Cooling water for a welding transformer arrives by two hoses at the side of a gun's frame, and two more hoses take it down to the transformer and back. This part links them, feed and return kept apart, and anchors all four. It mounts on an upright plate with two M6 threads; the second lies 28 mm forward of the first and 22 mm below it. Along the plate there is room from 35 mm behind the first thread to 121 mm ahead. The hoses have nipples with an M14 × 1.5 thread 10 mm long and a 19 mm hexagon: two must point straight out from the plate, two straight down. Inhibited water flows at 6 l/min and 4 bar, amid spatter; the nipples are brass. 400 a year.

Two right-angled passages side by side are all it needs, so I mill a block of 75 × 30 × 65 mm from 6061-T6 bar and anodise it against the water. Where the brass nipples scrape the threads bare, the water's inhibitor has to protect the aluminium, so it must be kept up.

Each passage is a 10 mm hole drilled up from below, met by a port from the outer face. No hole breaks out anywhere else, so nothing has to be plugged. At 6 l/min the water moves at 100 / 0.785 = 127 cm/s, an easy speed.

The ports are 40 mm apart, which leaves room for a spanner between 19 mm hexagons. The two outer ones are also staggered by 20 mm in height. Their threads are 13 mm deep, for nipples of 10 mm.

The two M6 screws pass right through the block's 30 mm. One stands between the passages and the other above the end of the rear one, with about 5 mm of metal or more to the water.

The model, in build123d:

```python
"""Water block, drawn where it sits on the gun: X runs forward along the plate, Z up, and -Y out from the plate's face at y = -76. The first M6 thread is at x = 345, z = 72."""

import math
from typing import NamedTuple
from build123d import *

LEAD_IN = 1
PITCH = {3: 0.5, 4: 0.7, 5: 0.8, 6: 1, 8: 1.25, 10: 1.5, 12: 1.75, 14: 1.5, 16: 2, 20: 1.5, 24: 3}
CLEARANCE = {3: 3.2, 4: 4.5, 5: 5.5, 6: 6.6, 8: 9, 10: 11, 12: 13.5, 16: 17.5}
HEAD = {3: 5.5, 4: 7, 5: 8.5, 6: 10, 8: 13, 10: 16, 12: 18, 16: 24}  # ISO 4762
WASHER = {6: (6.4, 12, 1.6), 8: (8.4, 18, 2), 16: (17, 30, 3)}  # ISO 7089; that for M8 is a conical spring washer DIN 6796, pressed flat


def facing(way, x=0, y=0, z=0):
    """The plane through a point that looks along "+X", "-Y" and so on. Its own x is X, or Y if it looks along X."""
    normal = [float(way[0] + "1") * (way[1] == k) for k in "XYZ"]
    return Plane((x, y, z), x_dir=(0, 1, 0) if way[1] == "X" else (1, 0, 0), z_dir=normal)


def outline(circles, inset=0):
    """The face inside a taut line round the circles (x, y, radius), anticlockwise; a negative radius is a hollow corner."""
    if len(circles) == 1:
        x, y, r = circles[0]
        return Face(Wire.make_circle(r - inset, Plane((x, y, 0))))
    corners = [(Vector(x, y), r - inset) for x, y, r in circles]
    normals, edges = [], []
    for (a, ra), (b, rb) in zip(corners, corners[1:] + corners[:1]):
        normals.append(math.atan2((b - a).Y, (b - a).X) - math.acos((ra - rb) / (b - a).length))
    way = lambda angle: Vector(math.cos(angle), math.sin(angle))
    for (a, ra), (b, rb), start, end in zip(corners, corners[1:] + corners[:1], normals[-1:] + normals, normals):
        turn = (end - start) % math.tau - math.tau * (ra < 0)
        if ra:
            edges.append(Edge.make_three_point_arc(*(a + way(start + turn * k / 2) * ra for k in range(3))))
        edges.append(Edge.make_line(a + way(end) * ra, b + way(end) * rb))
    return Face(Wire(edges))


def slab(plane, circles, low, high, inset=0):
    return Solid.extrude(plane.offset(low) * outline(circles, inset), plane.z_dir * (high - low))


class Flat(NamedTuple):
    """A milled face or pocket: all inside the outline is taken away, for depth above the plane."""
    at: Plane
    circles: list
    depth: float


class Holes(NamedTuple):
    """Holes that enter at the plane. kind: drill, ream, spotface or tap; a blind tap's depth is its full thread."""
    at: Plane
    spots: list
    d: float
    depth: float
    kind: str = "drill"
    through: bool = False
    point: float = 140  # degrees; long and large drills have 118
    lead: float = 0  # the depth of a countersink at the mouth
    run_out: float = 3  # the pitches by which the drill passes a blind thread

    @property
    def drilled(self):
        return self.depth + (0 if self.through else {"tap": self.run_out * PITCH.get(self.d, 0), "ream": 2}.get(self.kind, 0))

    @property
    def pilot(self):
        return self.d - {"tap": PITCH.get(self.d, 0), "ream": 0.3}.get(self.kind, 0)


class Taper(NamedTuple):
    """A socket of 1:10 that enters at the plane, where it is d across."""
    at: Plane
    d: float
    depth: float

    def radius(self, depth):
        return (self.d - depth / 10) / 2


class Bolts(NamedTuple):
    """Socket screws across a joint face. The plane looks toward their heads, which bear at grip above it, or on a washer there."""
    at: Plane
    spots: list
    m: int
    length: int
    grip: float
    washers: bool = False

    @property
    def head(self):
        return self.grip + (WASHER[self.m][2] if self.washers else 0)

    def clear(self):
        return Holes(self.at.offset(self.grip), self.spots, CLEARANCE[self.m], self.grip, through=True)

    def sunk(self, depth):
        return Holes(self.at.offset(self.grip + depth), self.spots, HEAD[self.m] + 2, depth, "spotface")

    def tapped(self, through=0):
        return Holes(self.at, self.spots, self.m, through or self.length - self.head + 2 * PITCH[self.m], "tap", bool(through))

    def on(self, plane):
        return self._replace(at=plane)

    def moved(self, place):
        return self.on(Plane(place * self.at.location))

    def seen_from(self, place):
        return self.moved(place.inverse())

    def places(self, link):
        return [link * self.at.location * Pos(x, y, self.head) for x, y in self.spots]


def swept_round(*corners):
    return Solid.revolve(Face(Wire.make_polygon([(r, 0, z) for r, z in corners])), 360, Axis.Z)


def removed_by(cut):
    if isinstance(cut, Holes):
        r, tip = cut.d / 2, 0 if cut.through or cut.kind == "spotface" else cut.pilot / 2 * math.tan(math.radians(90 - (cut.point if cut.d < 20 else 118) / 2))
        floor = [(cut.pilot / 2, -cut.depth), (cut.pilot / 2, -cut.drilled)] if cut.drilled > cut.depth else []
        mouth = [(r + cut.lead, 0), (r, -cut.lead)] if cut.lead else [(r, 0)]
        hole = swept_round((0, 0), *mouth, (r, -cut.depth), *floor, (0, -cut.drilled - tip))
        return [hole.moved(cut.at.location * Pos(x, y)) for x, y in cut.spots]
    if isinstance(cut, Taper):
        return [cut.at * swept_round((0, 0), (cut.radius(0), 0), (cut.radius(cut.depth), -cut.depth), (0, -cut.depth))]
    if isinstance(cut, Flat):
        return [slab(cut.at, cut.circles, 0, cut.depth)]
    if cut.island and cut.fits:
        r = cut.island / 2
        return [cut.at * swept_round((r, 0), (cut.d / 2, 0), (cut.d / 2, cut.depth), (r - LEAD_IN, cut.depth), (r, cut.depth - LEAD_IN))]
    r, lead = cut.d / 2, [(cut.d / 2, cut.depth - LEAD_IN), (cut.d / 2 + LEAD_IN, cut.depth)]
    return [cut.at * swept_round((cut.island / 2, 0), (r, 0), *(lead if cut.fits else [(r, cut.depth)]), (cut.island / 2, cut.depth))]


def machine(cuts):
    """Takes the faces and seats, and then the holes, from the part that is being built."""
    for cut in cuts:
        if not isinstance(cut, Holes):
            add(removed_by(cut), mode=Mode.SUBTRACT)
    if holes := [hole for cut in cuts if isinstance(cut, Holes) for hole in removed_by(cut)]:
        add(holes, mode=Mode.SUBTRACT)


class Block(NamedTuple):
    """A piece milled from sawn bar: the bar's limits along X, Y and Z."""
    limits: tuple
    cuts: list = []

    @property
    def bar(self):
        x0, x1, y0, y1, z0, z1 = self.limits
        return Solid.make_box(x1 - x0, y1 - y0, z1 - z0, Plane((x0, y0, z0)))


class Bulkhead(NamedTuple):
    """A coupling whose collar lies on z = 0 and whose thread passes down through a plate."""
    name: str
    thread: float
    flats: float
    ends: tuple
    bore: float
    grams: float
    coupling: float = 0  # the thread for a plug's ring, at each end


HOSE_NIPPLE = Bulkhead("self-sealing brass hose nipple, M14x1.5", 14, 19, (-10, 30), 9, 35)
GUN_PLATE = 16
CHEEK_HALF = 60
NEAR_CHEEK = facing("-Y", y=-CHEEK_HALF - GUN_PLATE)
WATER_BLOCK_BOLTS = Bolts(NEAR_CHEEK, [(345, 72), (373, 50)], 6, 40, 30)


def through(spots, d, thickness, kind="drill"):
    return Holes(Plane.XY.offset(thickness), spots, d, thickness, kind, True)


WATER_PORTS = [Holes(NEAR_CHEEK.offset(30), [(394, 62), (354, 42)], HOSE_NIPPLE.thread, 13, "tap"), Holes(facing("-Z", y=NEAR_CHEEK.origin.Y - 13, z=15), [(394, 0), (354, 0)], HOSE_NIPPLE.thread, 13, "tap")]
WATER_BLOCK = Block((335, 410, NEAR_CHEEK.origin.Y - 30, NEAR_CHEEK.origin.Y, 15, 80), [*WATER_PORTS, Holes(*WATER_PORTS[1][:2], 10, 48), WATER_BLOCK_BOLTS.clear()])
block = WATER_BLOCK

with BuildPart() as piece:
    add(block.bar)
    machine(block.cuts)

result = piece.part
```
